A robot's hub motor turns round this fixed axle, which is held at one end only. Along it from the tyre's middle, inboard positive, sit a floating 6003 bearing (17 mm bore) at −33 to −23 mm with a 12 mm encoder head, 8 mm long, in the axle's end; a pressed-on stator carrier of 22 mm bore at −16 to 8; a 6004 bearing (20 mm bore) at 21.5 to 33.5; a sleeve up to 44; a knuckle with a 17 mm bore and two opposed M8 set screws at 54; and an M16 x 1.5 nut at 64 to 72. A 6 mm cable enters at the nut's end, and its leads must come out beside the carrier, through an insulating bush of 6 mm bore, 7 mm outside and 9 mm long. The wheel brings 450 N upward and 360 N sideways at the floor, 120 mm below, with 35 N m of motor torque; 800 a year.

The worst section is at the knuckle's face, where 450 × 0.044 and 360 × 0.12 add up to 63 N m. A 17 mm axle with an 8 mm bore sees 137 MPa in bending there, and about 152 MPa together with the motor's torque, so it is C45, not aluminium. The step from 20 to 17 mm at 43.5 mm is right beside this section. A sharp corner there would raise the stress to three times or more, and the changing side load could start a crack in it. So the corner has a radius of 0.4 mm, which keeps the rise to about 2.3 times and fits in the 0.5 mm left before the knuckle's face.

A 26 mm collar from 8 to 21.5 mm stops the carrier on one side and the 6004 on the other. The nut clamps knuckle, sleeve and bearing against it, which fixes the wheel both ways, while the 6003 may float. The carrier's seat is knurled to 22.06 mm to hold the torque.

The bore takes the cable in a sleeve and widens to 12 mm for the encoder. A 7 mm cross hole at 12.5 mm, through the collar where the section is thickest, lets the leads out. Two flats, 14 mm apart, give the set screws a positive hold. The axle is turned from both ends, and the bearing seats are ground 0.012 mm under size so that the rings slide on.

CAD program (OpenSCAD, mm):

```openscad
// Axle. Hollow. Its nut, M16 x 1.5, clamps knuckle, sleeve and 6004 against the shoulder, which fixes the wheel both ways; the 6003 floats

$fn = 96;

OUTER_BEARING = [17, 35, 10];
OUTER_BEARING_Z = -33;
INNER_BEARING_Z = 21.5;
CARRIER_Z = [-16, 8];
LEAD_HOLE_Z = 12.5;
LEAD_HOLE_D = 7;
AXLE_BORE = 8;
AXLE_D = 17;
AXLE_FLATS = 14;
AXLE_END = 72.5;
FLOAT = 0.5;  // room beside what must not bear
SEAT_SLIDE = 0.006;  // off the radius of a sliding bearing seat, g5
CARRIER_SEAT = 22.06;
KNUCKLE_Y = 44;
KNUCKLE_T = 20;
STEP_R = 0.4;  // in the corner beside the knuckle, where the axle is bent most; less than FLOAT, so that it clears the knuckle
SIDES = [-1, 1];

function xy(p) = [p[0], p[1]];
function toward(a, b) = (xy(b) - xy(a)) / norm(xy(b) - xy(a));

// One square corner p, with u and v pointing to its neighbours.
function corner(p, u, v) =
    len(p) < 3 ? [p]
    : p[2] > 0 ? [xy(p) + p[2] * u, xy(p) + p[2] * v]
    : [for (a = [0 : 11.25 : 90]) xy(p) - p[2] * (u * (1 - sin(a)) + v * (1 - cos(a)))];

// Half section (r, z) of a round piece; a third number is a chamfer on that corner, or a fillet if it is negative.
function turned(points) =
    let (n = len(points))
    [for (i = [0 : n - 1])
        each corner(points[i],
                    toward(points[i], points[(i + n - 1) % n]),
                    toward(points[i], points[(i + 1) % n]))];

AXLE_STEP = OUTER_BEARING_Z + OUTER_BEARING[2] + FLOAT;

module axle_profile() {
    bore = AXLE_BORE / 2;
    seat = AXLE_D / 2;
    end = KNUCKLE_Y + KNUCKLE_T - 1;
    polygon(turned([
        [6, OUTER_BEARING_Z],
        [seat - SEAT_SLIDE, OUTER_BEARING_Z, 0.5],
        [seat - SEAT_SLIDE, AXLE_STEP],
        [CARRIER_SEAT / 2, AXLE_STEP, 0.6],
        [CARRIER_SEAT / 2, CARRIER_Z[1]],
        [13, CARRIER_Z[1], 0.3],
        [13, INNER_BEARING_Z, 0.3],
        [10 - SEAT_SLIDE, INNER_BEARING_Z],
        [10 - SEAT_SLIDE, KNUCKLE_Y - FLOAT, 0.3],
        [seat - 0.015, KNUCKLE_Y - FLOAT, -STEP_R],
        [seat - 0.015, end - 1.5],
        [6.9, end - 1.5],
        [6.9, end + 1.5],
        [8, end + 1.5],
        [8, AXLE_END, 1],
        [bore, AXLE_END, 0.5],
        [bore, OUTER_BEARING_Z + 8],
        [6, OUTER_BEARING_Z + 8]
    ]));
}

AXLE_FLAT_Z = [KNUCKLE_Y + KNUCKLE_T / 2 - 6, KNUCKLE_Y + KNUCKLE_T / 2 + 6];

module axle() {
    difference() {
        rotate_extrude() axle_profile();
        for (s = SIDES)
            translate([s * (AXLE_FLATS / 2 + 2), 0, (AXLE_FLAT_Z[0] + AXLE_FLAT_Z[1]) / 2])
                cube([4, AXLE_D, AXLE_FLAT_Z[1] - AXLE_FLAT_Z[0]], center = true);
        translate([0, 0, LEAD_HOLE_Z])
            rotate([0, 90, 0])
                cylinder(d = LEAD_HOLE_D, h = 20);
    }
}

axle();
```
